Everything a customer hangs on our small gearmotor ends up in this piece, which holds the output bearings and bolts to his plate. Heights are from the ring gear's front end, positive toward the customer.

The ring gear is 28 mm round with a 19.4 mm bore. Behind, the planet carrier turns up to −2.4 mm. Two bearings, 7 x 17 x 5 mm, lie from −2 to 3 and from 4 to 9 mm, with a 1 mm spacer between their inner rings. The front one's outer ring must stand 2 mm beyond the mounting face as the customer's pilot. He uses four M3 screws on a 23 mm circle, from 45°.

Four M2.5 x 25 socket screws on a 23.7 mm circle, from 67.5°, hold the gearbox together. Their tips lie at −21 mm, and their heads, 4.5 mm across and 2.5 mm high, must not stand out. A 2 mm pin at 0° on that circle reaches 3.5 mm in. Loads: 138 N radially on the front bearing, 88 N on the rear, 50 N axially, 0.65 N m. 4,000 a year.

The front bearing ends at 9 mm and must stand out 2 mm, so the mounting face is at 7 mm. The flange is turned from 6061-T6 bar. Its 19.395 mm spigot and both 17 mm seats are cut in one chucking, because they set the output's line to the gears.

Between the seats a shoulder with a 15 mm bore takes the axial load from either bearing. It is 0.95 mm thick, 0.05 mm less than the spacer. The inner rings therefore close on the spacer, and the balls are never pinched. The spigot is 2 mm long and surrounds the rear bearing with 1.2 mm of wall.

The screw heads seat at 4 mm, in slots 3 mm deep and 4.8 mm wide that run out to the rim. They end 0.5 mm below the mounting face and leave about 0.95 mm of wall to the front bearing. The M3 holes are tapped through the full 7 mm. The pin's hole is blind, 3.5 mm deep.

The part in CadQuery (millimetres):

```python
"""Front flange."""

from math import cos, radians, sin
import cadquery as cq

FRAME = 28
COVER_H = 15
REAR_H = 8
STACK_H = 18
FRONT_H = 7
ADAPTER_H = 12
RING_H = 15
FLANGE_H = 7
Z_REAR = COVER_H
Z_STACK = Z_REAR + REAR_H
Z_FRONT = Z_STACK + STACK_H
Z_ADAPTER = Z_FRONT + FRONT_H
Z_RING = Z_ADAPTER + ADAPTER_H
Z_FLANGE = Z_RING + RING_H
Z_FACE = Z_FLANGE + FLANGE_H
RING_SPIGOT_PLAY = 0.005  # flange and adapter are a push fit in the ring gear, H6/js6
LEAD_IN = 0.3
EDGE = 0.15
M3 = 3
M25_CLEAR = 2.7
OUTPUT_BEARING = (7, 17, 5, 10)  # 697; the front one's outer ring is the mounting pilot
RING_BORE = 19.4  # at each end, for the spigots of flange and adapter
HOUSING_WALL = 0.8
HOUSING_CIRCLE = FRAME - 2 * HOUSING_WALL - M25_CLEAR
HOUSING_ANGLE, HEAD_SLOT_W, HEAD_SLOT_H = 67.5, 4.8, 3
HOUSING_PIN_D = 2
HOUSING_PIN_SINK = 3.5
MOUNT_CIRCLE, MOUNT_ANGLE = 23, 45
FLANGE_EDGE = 0.4
FLANGE_SPIGOT_L, FLANGE_SHOULDER_D = 2, 15
OUTPUT_PILOT_H = 2
Z_OUTPUT_BEARINGS = (Z_FLANGE - FLANGE_SPIGOT_L, Z_FACE + OUTPUT_PILOT_H - OUTPUT_BEARING[2])
SHOULDER_PLAY = 0.05  # the flange's shoulder is thinner than the spacer, so that the balls are never pinched
FLANGE_SHOULDER = (OUTPUT_BEARING[2] - FLANGE_SPIGOT_L + SHOULDER_PLAY, Z_OUTPUT_BEARINGS[1] - Z_FLANGE)


def polar(radius, angle):
    return radius * cos(radians(angle)), radius * sin(radians(angle))


HOUSING_SCREWS = [polar(HOUSING_CIRCLE / 2, HOUSING_ANGLE + 90 * k) for k in range(4)]
HOUSING_PIN = (HOUSING_CIRCLE / 2, 0)
MOUNTS = [polar(MOUNT_CIRCLE / 2, MOUNT_ANGLE + 90 * k) for k in range(4)]


def half_section(*corners):
    """Half the section of a round piece, from (diameter, z) corners; a third number chamfers that corner."""
    points = []
    for i, (d, z, *size) in enumerate(corners):
        corner = cq.Vector(d / 2, z)
        if size:
            for other in (corners[i - 1], corners[(i + 1) % len(corners)]):
                side = cq.Vector(other[0] / 2, other[1]) - corner
                points.append(corner + side.normalized() * size[0])
        else:
            points.append(corner)
    return cq.Workplane("XZ").polyline(points).close()


spigot, seat = RING_BORE - RING_SPIGOT_PLAY, OUTPUT_BEARING[1]
flange = half_section(
    (seat, -FLANGE_SPIGOT_L, LEAD_IN), (spigot, -FLANGE_SPIGOT_L, LEAD_IN), (spigot, 0), (FRAME, 0, EDGE),
    (FRAME, FLANGE_H, FLANGE_EDGE), (seat, FLANGE_H, LEAD_IN), (seat, FLANGE_SHOULDER[1]),
    (FLANGE_SHOULDER_D, FLANGE_SHOULDER[1]), (FLANGE_SHOULDER_D, FLANGE_SHOULDER[0]), (seat, FLANGE_SHOULDER[0]),
).revolve(360, (0, 0, 0), (0, 1, 0))
flange = (
    flange.copyWorkplane(cq.Workplane("XY", origin=(0, 0, FLANGE_H)))
    .polarArray(FRAME / 2, HOUSING_ANGLE, 360, 4)
    .slot2D(FRAME - HOUSING_CIRCLE + HEAD_SLOT_W, HEAD_SLOT_W)
    .cutBlind(-HEAD_SLOT_H)
    .pushPoints(HOUSING_SCREWS)
    .hole(M25_CLEAR)
    .pushPoints(MOUNTS)
    .hole(M3)
)
flange = flange.cut(cq.Workplane("XY").moveTo(*HOUSING_PIN).circle(HOUSING_PIN_D / 2).extrude(HOUSING_PIN_SINK))

result = flange
```
